A drone's rotor band needs a shroud round each 190 mm propeller that also holds two aluminium plates 42 mm apart. Taking the rotor axis as datum, both plates have pairs of 2.5 mm holes at radius 105 mm, 4 mm either side of each 45° diagonal; the lower one has two more at (-11, 102.2) and (102.2, -11). A cage foot's M3 screw enters from above and another from below, at (30, 101) on two corners of the band and at (101, 30) on the other two, each pressing with up to 50 N. The next rotor axis is 214 mm away and the plates end 110 mm out on the +x and +y sides. Mass matters, the air is damp, and 80 are needed a year.

One shape should serve all four corners, so I draw both M3 positions at top and bottom and leave the unused ones empty. Eighty a year don't pay for a mould this size; sintered PA12 needs none.

The bore is 199 mm, which leaves 4.5 mm at the propeller tips, or 4.2 mm at four upright strips that stand 0.3 mm proud. The wall is only 0.9 mm to save mass. Material goes where screws need it: 5.6 mm bosses, 9 mm deep, at both ends, joined by thin full-height ribs. Flat hollow pads on the two outer sides hold the extra lower screws.

The M3 points get 8 mm bosses with 4 mm holes for heat-set brass inserts, since these screws come out for repairs. With 50 N acting 5 mm outside the wall, the 7 × 9 mm root sees 250/94.5 = 2.6 MPa.

The part in CadQuery (millimetres):

```python
"""Duct. As it stands at the front left; the two pads face +x and +y."""

import math
import cadquery as cq

QUARTERS = (0, 90, 180, 270)
TAPPER_PILOT = 1.75
TAPPER_BOSS = 4.8
INSERT_D = 4
INSERT_HOLE = 7.5
INSERT_BOSS = 8
MID = 186  # height of the band's and the cage's middle
BAND_H = 45
MAIN_T = 2
GUARD_T = 1
BAND_TOP, BAND_LOW = MID + BAND_H / 2, MID - BAND_H / 2
MAIN_Z, DUCT_Z = BAND_TOP - MAIN_T, BAND_LOW + GUARD_T
DUCT_H = MAIN_Z - DUCT_Z
ROTOR = 107  # rotor axes from the middle, in x and y
DUCT_R = 99.5
DUCT_WALL = 0.9
BOSS_R, BOSS_W, BOSS_H, PAIR = 105, 5.6, 9, 8  # pairs of screws on each duct's diagonals
PAD_FROM, PAD_TO, PAD_OUT, PAD_SCREW = -17, 24, 104.5, (-11, 102.2)  # flat pads on a duct's two outer sides, each with one screw from below
SEAMS, SEAM_W, SEAM_PROUD = (12.5, 77.5, 167.5, 282.5), 6, 0.3  # upright strips inside a duct
FOOT_SCREW = (137, 208)


def turned(point, angle):
    x, y, c, s = point[0], point[1], math.cos(math.radians(angle)), math.sin(math.radians(angle))
    return (x * c - y * s, x * s + y * c)


def radial(start, length, width, height, angle, z=0):
    """A block that runs outwards from radius start."""
    block = cq.Workplane("XY").box(length, width, height, centered=(False, True, False))
    return block.translate((start, 0, z)).rotate((0, 0, 0), (0, 0, 1), angle)


DUCT_PAIRS = [turned((BOSS_R, j * PAIR / 2), 45 + q) for q in QUARTERS for j in (1, -1)]
PAD_SCREWS = [PAD_SCREW, PAD_SCREW[::-1]]
FOOT_BOSS = (FOOT_SCREW[0] - ROTOR, FOOT_SCREW[1] - ROTOR)

outside, posts = DUCT_R + DUCT_WALL, [FOOT_BOSS, FOOT_BOSS[::-1]]
pad_l, pad_w = PAD_TO - PAD_FROM, 10
pad = (
    cq.Workplane("XY")
    .center((PAD_FROM + PAD_TO) / 2, PAD_OUT - pad_w / 2)
    .rect(pad_l, pad_w)
    .rect(pad_l - 2 * DUCT_WALL, pad_w - 2 * DUCT_WALL)
    .extrude(DUCT_H)
)
duct = cq.Workplane("XY").circle(outside).extrude(DUCT_H).union(pad).union(pad.mirror((1, -1, 0)))
for x, y in DUCT_PAIRS:
    angle = math.degrees(math.atan2(y, x))
    duct = duct.union(radial(DUCT_R, BOSS_R - DUCT_R + 1, DUCT_WALL, DUCT_H, angle))  # rib from boss to boss

# screw bosses at both ends
for z in (0, DUCT_H - BOSS_H):
    level = cq.Workplane("XY", origin=(0, 0, z))
    duct = duct.union(level.pushPoints(DUCT_PAIRS).circle(BOSS_W / 2).extrude(BOSS_H))
    duct = duct.union(level.pushPoints(posts).circle(INSERT_BOSS / 2).extrude(BOSS_H))
    for x, y in DUCT_PAIRS:
        angle = math.degrees(math.atan2(y, x))
        duct = duct.union(radial(DUCT_R, BOSS_R - DUCT_R, BOSS_W / 2, BOSS_H, angle, z))
    for x, y in posts:
        angle = math.degrees(math.atan2(y, x))
        duct = duct.union(radial(DUCT_R, math.hypot(x, y) - DUCT_R, INSERT_BOSS - 1, BOSS_H, angle, z))
duct = duct.union(cq.Workplane("XY").pushPoints(PAD_SCREWS).circle(TAPPER_BOSS / 2).extrude(BOSS_H))

# bore, less the seam strips
bore = cq.Workplane("XY").circle(DUCT_R).extrude(DUCT_H)
for angle in SEAMS:
    bore = bore.cut(radial(DUCT_R - SEAM_PROUD, DUCT_WALL, SEAM_W, DUCT_H, angle))
duct = duct.cut(bore)

# screw holes from below and from above
duct = duct.cut(
    cq.Workplane("XY").pushPoints(DUCT_PAIRS + PAD_SCREWS).circle(TAPPER_PILOT / 2).extrude(BOSS_H)
)
duct = duct.cut(cq.Workplane("XY").pushPoints(posts).circle(INSERT_D / 2).extrude(INSERT_HOLE))
top = cq.Workplane("XY", origin=(0, 0, DUCT_H))
duct = duct.cut(top.pushPoints(DUCT_PAIRS).circle(TAPPER_PILOT / 2).extrude(-BOSS_H))
duct = duct.cut(top.pushPoints(posts).circle(INSERT_D / 2).extrude(-INSERT_HOLE))

result = duct
```
